An outdoor robot mower has a control panel whose lid openings must stay dry under rain and a hose. Take the middle of a raised curb on the lid's top face as datum, y rearward. The curb is 100 x 52 mm, 3 high, with 6 mm corners. Inside it lie three 13 mm key openings at x -30, 0 and 30, y 16; a 64 x 22 mm display opening at y -10, whose light must show; and two 3 mm electrodes that pass through at x 42.5, y -16 and -4.

Each key presses a switch 5.7 mm below the lid's top. The panel's cover lies above, its outside 12 mm over the lid, with 17.1 mm key holes. A rib of the cover comes down to 3.5 mm over the lid, 1.9 to 3.7 mm outside the curb, and two of its bosses end 7 mm up, round the electrodes. Screw posts leave 115 x 61 mm of room. We need 30,000 a year.

Separate seals for three keys, a display and two electrodes would give six places to leak. I make one cap over the whole curb, moulded in clear silicone, which lets the display shine through and stands sun and frost.

Its skirt is 3.9 mm thick and 4.3 high. The cover's rib sinks 0.8 mm into it, a squeeze of 19%, and holds it down on the lid. The sheet over the curb is 1.3 mm.

Each key is a hollow cap with walls and top of about 1.8 mm, closed above, so no water gets past it. It is 16.4 mm across at its foot, which clears the 17.1 mm hole, and stands 2 mm proud of the cover for the finger. A stem in its middle reaches down to the switch.

Only the electrodes go through. Their grommets have 2.5 mm bores, stretched over the 3 mm shanks, and rise to 7 mm, where the cover's bosses meet them.

The model, in OpenSCAD:

```openscad
/*
Keypad. One clear cap over all the lid's openings; only the electrodes pass through it, in tight grommets.

The brief's datum, the middle of the curb on the lid's top face, lies at (0, 62, 264) here; y runs rearward and z up.
*/

$fn = 96;
eps = 0.01;

DRAFT = tan(1);
TOWER_Z = 264;
CONSOLE_Z = 276;
CURB = [100, 52, 6, 0, 62];  // width, depth, corner radius, middle x, y
CURB_Z = TOWER_Z + 3;
MAT_T = 1.3;
MAT_RIM = 4;
KEYS = [for (x = [-30, 0, 30]) [x, 78]];
ELECTRODES = [[42.5, 46], [42.5, 58]];
ELECTRODE = 3;  // shank
GROMMET_Z = 271;

MAT_TOP = CURB_Z + MAT_T;
KEY_TOP = CONSOLE_Z + 2;
KEY_ROOF = CONSOLE_Z + 0.2;  // underside of the key's top
KEY_EDGE = [7.9, CONSOLE_Z + 1.5];
KEY_FOOT = [8.2, MAT_TOP];
KEY_R = 1.5;
STEM_Z = TOWER_Z - 5.7;

// A prism along z that has its outline at root and narrows toward tip.
module drafted(outline, root, tip, inset = 0) {
    r = outline[2];
    translate([outline[3], outline[4], root])
        hull()
            for (a = [-1, 1], b = [-1, 1])
                translate([a * (outline[0] / 2 - r), b * (outline[1] / 2 - r), 0])
                    cylinder(h = tip - root, r1 = r - inset, r2 = r - inset - DRAFT * (tip - root));
}

// A round boss along z, d across at its tip and thicker toward its root.
module post(root, tip, d, lean = DRAFT / 1.5) {
    translate([0, 0, root])
        cylinder(h = tip - root, r1 = d / 2 + lean * (tip - root), r2 = d / 2);
}

module pin(z0, z1, d) {
    post(z0, z1, d, 0);
}

// The key's outside, with its top edge rounded.
module key_cap() {
    side = atan2(KEY_FOOT[0] - KEY_EDGE[0], KEY_EDGE[1] - KEY_FOOT[1]);
    top = atan2(KEY_EDGE[0], KEY_TOP - KEY_EDGE[1]);
    mid = (side + top) / 2;
    centre = KEY_EDGE - KEY_R / cos((top - side) / 2) * [cos(mid), sin(mid)];
    steps = 24;
    rotate_extrude()
        polygon(concat(
            [[0, MAT_TOP - 0.5], [KEY_FOOT[0], MAT_TOP - 0.5], KEY_FOOT],
            [for (i = [0:steps])
                let (a = side + (top - side) * i / steps)
                centre + KEY_R * [cos(a), sin(a)]],
            [[0, KEY_TOP]]
        ));
}

// The opening through the mat and the hollow of the key above it.
module key_hollow() {
    rotate_extrude()
        polygon([[0, CURB_Z - eps], [6.4, CURB_Z - eps], [6.4, MAT_TOP], [6.2, KEY_ROOF], [0, KEY_ROOF]]);
}

module key_stem() {
    translate([0, 0, STEM_Z])
        cylinder(h = KEY_ROOF - STEM_Z + eps, r1 = 2, r2 = 2.4);
}

module pad() {
    difference() {
        union() {
            drafted(CURB, TOWER_Z, MAT_TOP, -MAT_RIM);
            for (p = ELECTRODES) translate(p) post(MAT_TOP - 1, GROMMET_Z, 6.6);
            for (p = KEYS) translate(p) key_cap();
        }
        drafted(CURB, TOWER_Z - eps, CURB_Z, -0.1);
        for (p = KEYS) translate(p) key_hollow();
        for (p = ELECTRODES) translate(p) pin(CURB_Z - eps, GROMMET_Z + eps, ELECTRODE - 0.5);
    }
    for (p = KEYS) translate(p) key_stem();
}

pad();
```
